The wearer winds a cufflink's watch movement with this part, between finger and thumb.

Distances run outward along the stem from the movement's centre.
- The stem has an M1.6 × 0.2 thread up to 11.3 mm, then a plain tip 1.2 mm across that ends at 11.7 mm. The part must tighten against the tip.
- The case is 20 mm across. Around the stem it has a round sink 3.6 mm across, with its floor at 9.6 mm. The part turns in it without touching.
- It may reach out to 12.5 mm.
- Winding takes about 2 N·mm; the part is also turned backward.
- It touches skin and cuff: no more than 0.05 % lead, no sharp edges, and a finish that matches a chromed case.
- 20,000 a year.

Grip comes first: 2 N·mm on a 3.4 mm crown is about 1.2 N at the fingers. Twenty-four flutes, 0.12 mm deep, give hold. Left sharp, their edges and outer ends could scratch skin and cuff, so both have a 0.05 mm radius, tumbled on before plating. Their inner ends lie in the sink, out of reach.

The crown starts at 9.7 mm, 0.1 mm clear of the sink's floor, with 0.1 mm around it. It is 2.5 mm long: 1.3 mm fluted, then a 1.2 mm dome that slides off a sleeve. The flutes' roots are at 3.16 mm, and the radius on their ends reaches in to 3.06 mm. The dome is 3.0 mm across at its foot, so neither cuts into it.

The hole is 2.0 mm deep and threaded for 1.7 mm. The stem's plain tip meets its end, and the crown tightens there. Thread locker holds it when it is turned backward. At the hole's corner 0.29 mm of dome remains.

Brass C260 is drawn as fluted rod, which saves cutting flutes on every piece. The grade allows up to 0.07 % lead, so the rod must be ordered with 0.05 % at most, shown on its certificate. The lathe drills and taps it, then forms the dome while parting off. Chrome matches the case.

The part in CadQuery (millimetres):

```python
"""Crown. Z runs outward along the stem from the crown's inner end, 9.7 mm from the movement's centre."""

import math

import cadquery as cq

CROWN_D = 3.4
FLUTE_L = 1.3
DOME_D = 3.0
DOME_H = 1.2
FLUTES, FLUTE_D, FLUTE_DEPTH = 24, 0.34, 0.12
EDGE_R = 0.05  # on the flutes' edges and outer ends, which touch skin and cuff
THREAD_D = 1.6
THREAD_PITCH = 0.2
CROWN_HOLE_L = 2

DOME_R = DOME_D ** 2 / 8 / DOME_H + DOME_H / 2
DOME_TOP = FLUTE_L + DOME_H

flutes = (
    cq.Workplane("XY")
    .polarArray((CROWN_D + FLUTE_D) / 2 - FLUTE_DEPTH, 0, 360, FLUTES)
    .circle(FLUTE_D / 2)
    .extrude(FLUTE_L)
)

dome = (
    cq.Workplane("XZ")
    .moveTo(0, FLUTE_L)
    .lineTo(DOME_D / 2, FLUTE_L)
    .threePointArc(
        (DOME_R * math.sqrt(0.5), DOME_TOP - DOME_R + DOME_R * math.sqrt(0.5)),
        (0, DOME_TOP),
    )
    .close()
    .revolve(360, (0, 0, 0), (0, 1, 0))
)

thread = cq.Workplane("XY").circle(THREAD_D / 2).extrude(CROWN_HOLE_L - 1.5 * THREAD_PITCH)
core_hole = cq.Workplane("XY").circle((THREAD_D - THREAD_PITCH) / 2).extrude(CROWN_HOLE_L)

result = (
    cq.Workplane("XY")
    .circle(CROWN_D / 2)
    .extrude(FLUTE_L)
    .cut(flutes)
    .edges("|Z or >Z")
    .fillet(EDGE_R)
    .union(dome)
    .cut(thread)
    .cut(core_hole)
)
```
